- Spacer in a robot's gripper. It holds the finger plate 50 mm in front of a mounting disc and brings it air.
- Datum: the disc's face, z = 0, on the axis.
- Disc: centring hole 10 mm, 2 mm deep; four M3 screws from behind on a 16 mm circle, at 0, 90, 180 and 270°. Heads of other screws on the disc leave a 40 mm circle free.
- Finger plate at z 50: centring hole 10 mm, with an O-ring of 7 mm bore and 1.5 mm cord at 1.5 to 2.7 mm depth; four M3 screws on a 16 mm circle, at 45, 135, 225 and 315°.
- Air fitting: M5 thread, 4 mm long, hexagon 8 mm, entering sideways at 225°, near the disc. Air at 1 bar, or vacuum.
- Load: 1.2 kg, centred 60 mm beyond the plate's rear face.
- 800 a year.

The bending is small, 1.2 × 9.81 × 0.11 = 1.3 N·m at the disc, so the screws set the diameter. A 22 mm bar leaves 1.5 mm outside the M3 threads on their 16 mm circle. Bright 6061 bar of that size needs turning only at its ends.

Each end has a pilot of 9.88 mm, 1.5 mm long, for the 10 mm holes. At the front, the pilot's end presses on the O-ring and makes the air joint.

The air way is a 4 mm hole drilled from the front to meet a side port at z 8. The port lies midway between two rear screws, so its M5 thread clears theirs by 1.7 mm. A 10 mm spot face, 1.3 mm deep, gives the fitting's hexagon a flat seat on the round bar. With the air inside, no hose has to reach the fingers.

The model, in FreeCAD:

```python
"""Post."""

import math
import FreeCAD as App
import Part
from FreeCAD import Vector

PITCH = {1.6: 0.35, 2: 0.4, 3: 0.5, 4: 0.7, 5: 0.8, 6: 1, 7: 1, 8: 1.25}
DRILL_POINT = 118
LEAD = 0.5  # lead-in chamfer
AIR_THREAD = 5.5
POST_D, POST_L, POST_PCD, POST_PILOT_D, PILOT_L, POST_THREAD = 22, 50, 16, 10, 1.5, 8.5
ARM_ANGLES = (45, 135, 225, 315)
FEED_Z = 8
FEED_ANGLE = 225
FEED_SPOT_D = 10
FEED_SPOT_DEEP = 1.3
POST_BORE = 4

X, Y, Z = Vector(1, 0, 0), Vector(0, 1, 0), Vector(0, 0, 1)


def pos(x, y, z):
    return App.Placement(Vector(x, y, z), App.Rotation())


def rot(axis, angle):
    return App.Placement(Vector(), App.Rotation(axis, angle))


def polar(r, angle):
    return r * math.cos(math.radians(angle)), r * math.sin(math.radians(angle))


def circle_of(d, count, first=None):
    """Points of a bolt circle; the first lies half a step round unless it is given."""
    return [polar(d / 2, (180 / count if first is None else first) + k * 360 / count) for k in range(count)]


def radial(r, angle, z):
    """A place on a round wall, with its z pointing outward."""
    return rot(Z, angle) * pos(r, 0, z) * rot(Y, 90)


def half_section(points):
    """A closed outline of (r, z) points."""
    outline = [Vector(r, 0, z) for r, z in points]
    return Part.Face(Part.makePolygon(outline + outline[:1]))


def hole(at, d, depth, tap=0, thread=0, flat=False):
    """A hole that goes in along the -z of its place; depth is that of the full diameter."""
    return {"at": at, "d": d, "depth": depth, "tap": tap, "thread": thread, "flat": flat}


def tapped(at, size, thread, depth=None):
    pitch = PITCH[size]
    return hole(at, round(size - pitch, 2), depth or thread + 1.6 * pitch, tap=size, thread=thread)


def cut_holes(shape, holes):
    for h in holes:
        r, depth, thread = h["d"] / 2, h["depth"], h["thread"]
        point = 0 if h["flat"] else r / math.tan(math.radians(DRILL_POINT / 2))
        mouth = [(h["tap"] / 2, 0), (h["tap"] / 2, -thread), (r, -thread)] if h["tap"] else [(r, 0)]
        section = half_section([(0, 0), *mouth, (r, -depth), (0, -depth - point)])
        tool = section.revolve(Vector(), Z, 360)
        shape = shape.cut(tool.transformed(h["at"].toMatrix()))
    return shape


BACKWARD = rot(X, 180)
POST_SCREWS = circle_of(POST_PCD, 4)


def post_end():
    pilot, r = POST_PILOT_D / 2 - 0.06, POST_D / 2
    return [(pilot - LEAD, -PILOT_L), (pilot, LEAD - PILOT_L), (pilot, 0), (r - LEAD, 0), (r, LEAD)]


FEED_AT = radial(POST_D / 2 - FEED_SPOT_DEEP, FEED_ANGLE, FEED_Z)


def post_holes():
    faces = (rot(Z, ARM_ANGLES[0]) * BACKWARD, pos(0, 0, POST_L))
    return [*(tapped(face * pos(x, y, 0), 3, POST_THREAD) for face in faces for x, y in POST_SCREWS),
            hole(pos(0, 0, POST_L + PILOT_L), POST_BORE, POST_L + PILOT_L - FEED_Z + 1)]


def feed_holes(at):
    return [hole(at * pos(0, 0, FEED_SPOT_DEEP), FEED_SPOT_D, FEED_SPOT_DEEP, flat=True),
            tapped(at, 5, AIR_THREAD, depth=POST_D / 2 - FEED_SPOT_DEEP + 1)]


end = [(0, -PILOT_L), *post_end()]
part = half_section(end + [(r, POST_L - z) for r, z in end[::-1]]).revolve(Vector(), Z, 360)
part = cut_holes(part, post_holes() + feed_holes(FEED_AT))

result = part.removeSplitter()
Part.show(result)
```
